- The folding root of a drone's rotor arm: joins the arm's tube to an upright hinge and carries its latch.
- Datum: the hinge axis at the arm's mid-height; x out along the arm, y toward the latch, z up.
- Hinge: a 10 mm pin in a fork 61.1 mm high inside, with 12 mm bushes that reach 6 mm into this part and have flanges 1 mm thick.
- Arm: carbon tube, 50 mm outside and 46 inside, starting at x = 8.
- Frame: a 10 mm upright catch pin at (-49, 31), where the arm must stop without play. A 6 mm locking plunger rises from below at (-30, 0).
- Latch lever, 20 mm high, on a 6 mm pin at (10, 36); its 12 mm spring pushes along y at x = 46.
- Cables and a hose pass from tube to frame while the arm folds up to 134 degrees toward -y.
- Load: 470 N upward at x = 775.
- Left- and right-hand arms, 1,600 a year.

Tube seat, hinge barrel and latch mounts lie in three directions, and cables must run through the middle. Milling that from solid 1,600 times a year would waste most of the block, so it is investment cast in A356, and only the precise holes are machined.

The barrel is 70 mm across with flats 58 mm apart, which leaves room for two flanges and thin shims in the fork. The thrust gives 364 N m at the hinge, or 6.9 kN on each bush. On 12 x 6 mm of bore that is 95 MPa.

The tube is bonded 66 mm deep in a 50.45 mm bore, backed by a 6 mm dowel. A rounded window on the inside of the fold lets the cables out. Two 10 mm rails hold the lever between them and run on past the catch pin, where set screws take up the play. The plunger's hole is drilled from both faces, so the casting turned over serves the other hand.

The part in OpenSCAD (millimetres):

```openscad
// Root sleeve.

$fn = 96;
eps = 0.01;

TUBE_D = 50;
TUBE_WALL = 2;
BUSH_D = 12;
// the barrel has flats where it swings in the fork, and under the lever
SLEEVE_HALF = 29;
BARREL_D = 70;
BARREL_ROUND = 3;
SLEEVE_D = 56;
SLEEVE_BORE = 50.45;
SLEEVE_TAIL = -42;
SLEEVE_SEAT = 8;
SLEEVE_NECK = 38;
SLEEVE_MOUTH = 74;
SLEEVE_WAY = [52, 40];
SLEEVE_WINDOW = 4;
SPRING_PAD = 18;
SLEEVE_PIN = 6;
SLEEVE_PIN_X = 30;
WAY_ROUND = 6;
WINDOW_ROUND = 12;
CATCH = [-49, 31];
CATCH_D = 10;
RAIL_Z = [10.4, 20.4];
RAIL_TOP = 46;
RAIL_TIP = -55;
STOP_PROUD = 1;  // two set screws stand so far out of the rails and bear on the catch pin: they take up the latch's play
LEVER_PIVOT = [10, 36];
LEVER_PIN = 6;
SPRING_X = 46;
SPRING_D = 12;
SPRING_SEAT = 27.5;
SAFETY_X = -30;
SAFETY_HOLE = 7;
DOWEL_GRIP = 0.02;  // holes for m6 dowel pins are reamed so much under; the pins go in with retaining compound

RAIL_FACE = CATCH[1] + CATCH_D / 2 + STOP_PROUD;

function arc(centre, r, from, to, steps = 24) =
    [for (i = [0 : steps])
        let (a = from + (to - from) * i / steps)
        centre + r * [cos(a), sin(a)]];

module both_sides() {
    children();
    mirror([0, 0, 1]) children();
}

module barrel() {
    r = BARREL_D / 2;
    length = SLEEVE_NECK - SLEEVE_TAIL;
    difference() {
        intersection() {
            rotate([0, 90, 0])
                rotate_extrude()
                    hull() {
                        translate([0, SLEEVE_TAIL]) square([r, length - BARREL_ROUND]);
                        translate([0, SLEEVE_TAIL]) square([r - BARREL_ROUND, length]);
                        translate([r - BARREL_ROUND, SLEEVE_NECK - BARREL_ROUND]) circle(BARREL_ROUND);
                    }
            cube([4 * BARREL_D, 2 * BARREL_D, 2 * SLEEVE_HALF], center = true);
        }
        translate([0, SLEEVE_HALF + r / 2, 0])
            cube([4 * BARREL_D, r, 2 * RAIL_Z[0]], center = true);
    }
}

module neck() {
    start = SLEEVE_NECK - BARREL_ROUND;
    translate([start, 0, 0])
        rotate([0, 90, 0])
            cylinder(d = SLEEVE_D, h = SLEEVE_MOUTH - start);
    // the spring's seat
    translate([start, 20, -SPRING_PAD / 2])
        cube([SPRING_X + SPRING_PAD / 2 - start, SLEEVE_HALF - 20, SPRING_PAD]);
}

// rails: they carry the lever and the stop screws
module rail() {
    front = LEVER_PIVOT[0] + 9;
    translate([0, 0, RAIL_Z[0]])
        linear_extrude(RAIL_Z[1] - RAIL_Z[0])
            polygon(concat(
                [[SLEEVE_TAIL, SLEEVE_HALF - 4], [front, SLEEVE_HALF - 4]],
                arc([front - 8, RAIL_TOP - 8], 8, 0, 90),
                arc([RAIL_TIP + 3, RAIL_TOP - 3], 3, 90, 180),
                [[RAIL_TIP, RAIL_FACE]],
                arc([SLEEVE_TAIL - 2, RAIL_FACE - 2], 2, 90, 0)
            ));
}

// The tube's seat, and the cable way behind it.
module sleeve_hollows() {
    r = SLEEVE_BORE / 2;
    rotate([0, 90, 0])
        rotate_extrude()
            polygon([
                [0, SLEEVE_SEAT], [r, SLEEVE_SEAT], [r, SLEEVE_MOUTH - 0.8],
                [r + 0.8 + eps, SLEEVE_MOUTH + eps], [0, SLEEVE_MOUTH + eps]
            ]);
    translate([SLEEVE_SEAT, 0, 0])
        rotate([90, 0, -90])
            linear_extrude(SLEEVE_SEAT - SLEEVE_TAIL + eps)
                offset(r = WAY_ROUND) offset(delta = -WAY_ROUND)
                    intersection() {
                        circle(d = SLEEVE_WAY[0]);
                        square([TUBE_D - 2 * TUBE_WALL, SLEEVE_WAY[1]], center = true);
                    }
}

// the cables leave on the inside of the fold
module window() {
    half = SLEEVE_WAY[1] / 2 - 1;
    rotate([90, 0, 0])
        linear_extrude(BARREL_D / 2 + 1)
            hull() {
                translate([SLEEVE_TAIL - 1, -half]) square([1, 2 * half]);
                for (side = [-1, 1])
                    translate([SLEEVE_WINDOW - WINDOW_ROUND, side * (half - WINDOW_ROUND)])
                        circle(WINDOW_ROUND);
            }
}

module sleeve_casting() {
    difference() {
        union() {
            barrel();
            neck();
            both_sides() rail();
        }
        translate([SPRING_X, SPRING_SEAT, 0])
            rotate([-90, 0, 0])
                cylinder(d = SPRING_D + 1, h = SLEEVE_HALF);
        sleeve_hollows();
        window();
    }
}

module sleeve_bores() {
    both_sides() {
        translate([CATCH[0], RAIL_TOP + eps, (RAIL_Z[0] + RAIL_Z[1]) / 2])
            rotate([90, 0, 0])
                cylinder(d = 5, h = RAIL_TOP - RAIL_FACE + 2);
        translate([SAFETY_X, 0, SLEEVE_WAY[1] / 2 - 1])
            cylinder(d = SAFETY_HOLE, h = SLEEVE_HALF - SLEEVE_WAY[1] / 2 + 2);
    }
    cylinder(d = BUSH_D, h = 2 * SLEEVE_HALF + 2, center = true);
    translate([SLEEVE_PIN_X, 0, 0])
        cylinder(d = SLEEVE_PIN - DOWEL_GRIP, h = 2 * SLEEVE_HALF + 2, center = true);
    translate(LEVER_PIVOT)
        cylinder(d = LEVER_PIN - DOWEL_GRIP, h = 2 * RAIL_Z[1] + 2, center = true);
}

difference() {
    sleeve_casting();
    sleeve_bores();
}
```
